A long tubular shaft carries drive to a robot's wrist, and this is the end piece that lets it slide in its coupling. One end is welded into a tube of 32 mm outside and 28 mm inside diameter. The other enters a sleeve, 32 mm outside, with an involute spline of module 1 and 17 teeth over the last 25 mm of its bore. There must be 0.5 mm of end float to the shaft end inside that sleeve. The tube's end lies 48 mm from this piece's tip. It carries 18 N m at peak, turns at up to 4,400 rpm, and slides a little as the arm warms, in grease. With four to a robot, that makes 200 a year.

One end must resist wear and the other must weld, so 16MnCr5 suits: only the spline is case-hardened, and the welded end stays soft. The piece is turned, drilled and hobbed.

The spline is 22 mm long, so all of it sits inside the sleeve. Behind it the neck drops to 14.4 mm, just under the 14.5 mm tooth root, and a hob of up to 40 mm diameter runs out there; a 50 mm one would cut 1 mm into the collar behind. Even with its 8 mm bore the neck sees only 34 MPa of shear at 18 N m.

A 32 mm collar, 8 mm long, matches the tube's outside for the weld. Its face stays at least 15 mm clear of the sleeve. The last 12 mm is a 27.96 mm spigot that centres the tube. The bore runs right through, so the closed tube can vent while it is welded.

The model, in CadQuery:

```python
"""Spline stub."""

import math
import cadquery as cq


def polar(radius, angle, x=0, y=0):
    return x + radius * math.cos(math.radians(angle)), y + radius * math.sin(math.radians(angle))


LEAD_IN = 0.5
BACKLASH = 0.05  # of the module, on each gear
SLIP = 0.04
SPLINE_MODULE, SPLINE_TEETH, SPLINE_L = 1, 17, 22  # involute, greased; it slides, and tilts with the shaft
LONG_SHAFT_D, LONG_SHAFT_WALL, STUB_OUT = 32, 2, 48
LONG_SHAFT_BORE = LONG_SHAFT_D - 2 * LONG_SHAFT_WALL
OUTSIDE = [(19, SPLINE_L), (14.4, 40), (LONG_SHAFT_D, STUB_OUT), (LONG_SHAFT_BORE - SLIP, 60)]  # steps (diameter, up to z) from z = 0
INSIDE = [(8, 60)]


def stepped(steps):
    """The (radius, z) corners of a list of steps."""
    return [p for (d, z), z0 in zip(steps, [0, *(s[1] for s in steps)]) for p in ((d / 2, z0), (d / 2, z))]


def turned(outside, inside):
    """Revolves a stepped piece, with a lead-in at both ends of its outside and of its bore."""
    sides = []
    for steps, way in ((outside, -1), (inside, 1)):
        (r0, z0), *between, (r1, z1) = stepped(steps)
        sides.append([(r0 + way * LEAD_IN, z0), (r0, z0 + LEAD_IN), *between, (r1, z1 - LEAD_IN), (r1 + way * LEAD_IN, z1)])
    return cq.Workplane("XZ").polyline(sides[0] + sides[1][::-1]).close().revolve(360, (0, 0, 0), (0, 1, 0))


def tooth_gap(module, teeth, length, backlash=BACKLASH, addendum=1.05):
    """The gap between two involute teeth of 20 degrees, on +x."""
    pitch = module * teeth / 2
    base, root, tip = pitch * math.cos(math.radians(20)), pitch - 1.25 * module, pitch + addendum * module

    def involute(r):
        pressure = math.acos(min(base / r, 1))
        return math.tan(pressure) - pressure

    def flank(r, side):
        return polar(r, side * math.degrees((math.pi / 2 + backlash) / teeth - involute(pitch) + involute(r)))

    middle = (base + tip) / 2
    return (
        cq.Workplane("XY")
        .moveTo(*flank(root, -1))
        .lineTo(*flank(base, -1))
        .threePointArc(flank(middle, -1), flank(tip, -1))
        .lineTo(tip + module, 0)
        .lineTo(*flank(tip, 1))
        .threePointArc(flank(middle, 1), flank(base, 1))
        .lineTo(*flank(root, 1))
        .close()
        .extrude(length)
    )


def cut_teeth(body, module, teeth, length):
    """Spur teeth, the first on +x."""
    gap = tooth_gap(module, teeth, length)
    for k in range(teeth):
        body = body.cut(gap.rotate((0, 0, 0), (0, 0, 1), (k + 0.5) * 360 / teeth))
    return body


def make_spline_stub():
    return cut_teeth(turned(OUTSIDE, INSIDE), SPLINE_MODULE, SPLINE_TEETH, SPLINE_L)


result = make_spline_stub()
```
